On a helicopter's rotor shaft, a tilting plate passes the servos' movement to the turning head. This is its non-turning half.

Datum: centre of tilt on the shaft axis, z up.

- Bearing: 25 x 32 x 4 mm, between z -10 and -6, put in from above. It is pulled both ways.
- Three ball studs: ball centres at z 0, 42 mm out, at 30°, 150° and 270°. Each stud points outward, has an M3 thread 3 mm long and seats 5.5 mm inside its ball's centre.
- Turning links sweep a radius of 26 mm above the bearing.
- Load: 45 N up or down at any ball, at servo peak torque.
- Motion: 15° of tilt each way, with a 17 mm stroke along the shaft.
- Exposed to oily exhaust.
- Yearly need: 1,000.

The balls must lie level with the centre of tilt, but turning links fill the space inside them. So the ring and its three arms run below, from z -12 to -6, and a post at each arm's end rises to z +3. The posts begin 30.5 mm out, 4.5 mm clear of the links.

It is milled from one aluminium block, so bearing seat and stud faces keep their positions. The seat is 32.03 mm, which leaves a film for retaining compound, because only that bond holds the bearing in when the servos pull the ring down. A 30 mm bore leaves a lip beneath it, and the wall round the seat is 2.5 mm.

Each arm is 7 x 6 mm. A 45 N load at the ball, 23.5 mm beyond the ring, gives 1,060 N mm, or 25 MPa. Fillets of 6 mm spread that load into the ring. The M3 threads are 3.5 mm deep in posts 6 mm thick.

CAD program (build123d, mm):

```python
"""Swash outer ring."""

import math
from build123d import *

Z = Vector(0, 0, 1)
CRANK_THREAD = 6.35  # 1/4-28 UNF
PITCH = {2: 0.4, 2.5: 0.45, 3: 0.5, 4: 0.7, 6: 1.0, CRANK_THREAD: 0.907, 10: 1.0}
LEAD_IN = 0.3
BOND = 0.03
BEARINGS = {"6800": (10, 19, 5), "6705": (25, 32, 4), "MR148": (8, 14, 4), "MR117": (7, 11, 3), "MR105": (5, 10, 4), "MR85": (5, 8, 2.5), "MR63": (3, 6, 2.5)}
BALL_RISE = 5.5
SWASH_R = 42
SWASH_DROP = 9


def at(point, axis=Z, x=None):
    """A place whose z runs along axis."""
    return Plane(origin=point, z_dir=axis, x_dir=x).location if x is not None else Plane(origin=point, z_dir=axis).location


def polar(r, degrees):
    return r * math.cos(math.radians(degrees)), r * math.sin(math.radians(degrees))


def rod(d, start, end, mode=Mode.ADD):
    start, end = Vector(start), Vector(end)
    with Locations(at((start + end) / 2, end - start)):
        Cylinder(d / 2, (end - start).length, mode=mode)


def drill(d, depth, out, *mouths):
    """Holes that go in at these points of a face that looks along out."""
    for mouth in mouths:
        rod(d, mouth, Vector(mouth) - out * depth, Mode.SUBTRACT)


def tap(d, depth, out, *mouths):
    """Blind threads, with the core hole two pitches deeper."""
    drill(d, depth, out, *mouths)
    drill(d - PITCH[d], depth + 2 * PITCH[d], out, *mouths)


def seat(d, depth, out, mouth):
    """A bearing seat with its lead-in."""
    drill(d, depth, out, mouth)
    with Locations(at(Vector(mouth) - out * LEAD_IN / 2, out)):
        Cone(d / 2 - 0.01, d / 2 + LEAD_IN, LEAD_IN, mode=Mode.SUBTRACT)


SWASH_WAYS = [Vector(*polar(1, a)) for a in (270, 30, 150)]
SWASH_POST = 30.5

reach, (_, outside, width) = SWASH_R - BALL_RISE, BEARINGS["6705"]
with BuildPart() as ring:
    with BuildSketch(Plane.XY.offset(-SWASH_DROP - 3)) as plan:
        Circle(18.5)
        with PolarLocations(reach / 2, 3, 30):
            Rectangle(reach, 7)
        fillet([v for v in plan.vertices() if math.hypot(v.X, v.Y) < 19], 6)
    extrude(amount=6)
    with PolarLocations((reach + SWASH_POST) / 2, 3, 30):
        with Locations((0, 0, (3 - SWASH_DROP) / 2)):
            Box(reach - SWASH_POST, 7, SWASH_DROP + 3)
    drill(outside - 2, 6, Z, (0, 0, 3 - SWASH_DROP))
    seat(outside + BOND, width, Z, (0, 0, 3 - SWASH_DROP))
    for way in SWASH_WAYS:
        tap(3, 3.5, way, way * reach)

result = ring.part
```
